This part keeps gear grease away from the cables that run up the middle of a robot's base joint. It stands still while the gearing turns round it.

Heights are from the lower end face of the reducer's fixed carrier. The carrier has a Ø100 H7 bore from 0 to 76 mm. From 76 to 197 an input sleeve with a Ø104 bore spins round the part at up to 1020 rpm and mustn't touch it. From 199 to 211 sits a lip seal for a Ø100 shaft, its lip at 202; it turns with the robot at 175°/s. A cable liner of Ø91.6 must slide in from below. Under the carrier's face there is 3.4 mm of height free, out to Ø130. Nothing may rise above 211.

Grease must not creep past the joint with the carrier either. The part carries no outside load. 400 a year.

The lip seal needs a round, smooth surface. It slides at only 0.05 m x 3.05 rad/s = 0.15 m/s, so the pipe is C45 steel without hardening, turned from hollow bar, ground outside and blackened. At Ø100 it clears the spinning sleeve by 2 mm all round. The Ø92 bore leaves a 4 mm wall and lets the liner slide in.

A press fit holds the pipe and shuts the grease in without screws or an extra seal. Only the lowest 25 mm is oversize, at Ø100.07, so the rest slides through the carrier freely. Hoop stress in the pipe is at most 210,000 x 0.07 / 100 = 147 MPa.

A Ø116 flange, 3 mm thick, meets the carrier's face and sets the height. The top ends at 209 mm, 7 mm past the seal's lip, and tapers from Ø100 at 204 mm to Ø94.5. That is the usual lead-in for a lip seal on a Ø100 shaft, because the relaxed lip is smaller than the shaft. A short taper to Ø98 would end 3.5 mm too wide, and the lip could catch on the pipe's end and be cut. The taper is 29° and still leaves 2 mm of full diameter past the lip. The chamfer in the bore's top goes only to Ø93, which leaves the end 0.75 mm wide; at Ø94 it would be 0.25 mm, a knife edge.

CAD program (build123d, mm):

```python
"""J1 cable pipe. z = 0 lies 5 mm above the carrier's lower end face, so heights here are 5 mm less than those in the text."""

import math
from collections import namedtuple
from build123d import *

def polar(radius, angle):
    return radius * math.cos(math.radians(angle)), radius * math.sin(math.radians(angle))


def circle_of(diameter, count, start=0, spread=(0,)):
    """Evenly spaced spots on a circle, or evenly spaced clusters of them."""
    return tuple(polar(diameter / 2, start + 360 * k / count + s) for k in range(count) for s in spread)


WRIST_BEND = 35
Reducer = namedtuple("Reducer", "name ratio rated peak kg height body rim flange pilot carrier spigot bore input rim_spots carrier_spots dowel")
J2_CLUSTERS = circle_of(236, 3, -90, (-14, 0, 14)) + circle_of(188, 3, -90, (-9, 9))
J5_RIM_SPOTS = tuple(polar(84, WRIST_BEND + s * angle) for angle in (7, 21, 59, 77, 95, 113, 131) for s in (-1, 1))
REDUCERS = {
    1: Reducer("hollow cycloidal reducer size 260C", 34.86, 2548, 6370, 62, 115, 320, 380, (65, 100), 320, 280, 130, 100, 132, circle_of(350, 16, 11.25), circle_of(230, 12, 15), polar(90, 0)),
    2: Reducer("cycloidal reducer size 380", 129, 3724, 9310, 46, 108, 300, 360, (65, 93), 300, 272, 110, 0, 52, circle_of(332, 24, 7.5), J2_CLUSTERS, polar(105, -30)),
    3: Reducer("hollow cycloidal reducer size 120C", 36.75, 1176, 2940, 19.5, 60, 200, 250, (18, 38), 200, 172, 85, 62, 90, circle_of(226, 12, 25), circle_of(118, 12, 15), polar(76, 90)),
    4: Reducer("hollow cycloidal reducer size 35C", 36.57, 343, 857, 10.5, 84, 162, 194, (54, 74), 160, 154, 70, 36, 66, circle_of(178, 16, 11.25), circle_of(142, 12, 15), polar(52, 0)),
    5: Reducer("hollow cycloidal reducer size 27C", 35.57, 265, 662, 8.5, 64, 150, 184, (8, 15), 150, 132, 84, 21, 38, J5_RIM_SPOTS, circle_of(108, 8, 22.5), polar(54, 0)),
    6: Reducer("cycloidal reducer size 25N", 41, 245, 612, 5, 57, 150, 150, (2, 47), 110, 96, 24, 0, 18, circle_of(132, 12, 15), circle_of(44, 6, 0), polar(38, 90)),
}
SPIGOT = 5
Pipe = namedtuple("Pipe", "bore flange length seal_at")
PIPES = {1: Pipe(92, 116, 204, 194), 3: Pipe(56, 74, 112, 100)}
PIPE_FLANGE, PIPE_BAND = 3, (0.07, 25)  # interference and length of the pressed band
PIPE_TOPS = {1: (5.5, 5, 1), 3: (2, 2, 2)}  # the seal's lead-in, off the diameter and along the pipe; the bore's chamfer, on the diameter


def shrunk(corners, by):
    """An anticlockwise outline with each side moved in."""
    points, moved = [Vector(c[0], c[1]) for c in corners], []
    for k, corner in enumerate(corners):
        a, b = (points[k] - points[k - 1]).normalized(), (points[(k + 1) % len(points)] - points[k]).normalized()
        p = points[k] + Vector(-a.Y - b.Y, a.X + b.X) * (by / (1 + a.dot(b)))
        moved.append((p.X, p.Y, max(corner[2] - by * math.copysign(1, a.cross(b).Z), 3) if corner[2] else 0))
    return tuple(moved)


def outline(plane, corners, inset=0):
    """A sketch from corners (u, v) or (u, v, radius)."""
    corners = shrunk(corners, inset) if inset else corners
    points, bends = [Vector(c[0], c[1]) for c in corners], []
    for k, (p, corner) in enumerate(zip(points, corners)):
        radius = corner[2] if len(corner) > 2 else 0
        if not radius:
            bends.append((p,))
            continue
        a, b = (points[k - 1] - p).normalized(), (points[(k + 1) % len(points)] - p).normalized()
        half = math.acos(a.dot(b)) / 2
        bends.append((p + a * (radius / math.tan(half)), p + (a + b).normalized() * (radius / math.sin(half) - radius), p + b * (radius / math.tan(half))))
    edges = []
    for bend, following in zip(bends, bends[1:] + bends[:1]):
        edges += [Edge.make_three_point_arc(*bend)] if len(bend) > 1 else []
        edges.append(Edge.make_line(bend[-1], following[0]))
    return plane.location * Face(Wire(edges))


def revolved(profile, plane=Plane.XY, mode=Mode.ADD):
    """Revolves corners (diameter, height[, radius]) about the plane's normal."""
    through_axis = Plane(plane.origin, x_dir=plane.x_dir, z_dir=-plane.y_dir)
    revolve(outline(through_axis, [(d / 2, *rest) for d, *rest in profile]), Axis(plane.origin, plane.z_dir), mode=mode)


def pipe_profile(axis):
    pipe, outside, start = PIPES[axis], REDUCERS[axis].bore, -SPIGOT - PIPE_FLANGE
    band, end = outside + PIPE_BAND[0], PIPE_BAND[1] - SPIGOT
    taper, taper_length, chamfer = PIPE_TOPS[axis]
    return ((pipe.bore + 4, start), (pipe.flange, start), (pipe.flange, -SPIGOT), (band, -SPIGOT), (band, end), (outside, end + 2), (outside, pipe.length - taper_length),
            (outside - taper, pipe.length), (pipe.bore + chamfer, pipe.length), (pipe.bore, pipe.length - 1), (pipe.bore, start + 2))


axis = 1
profile = pipe_profile(axis)

with BuildPart() as part:
    revolved(profile)

result = part.part
```
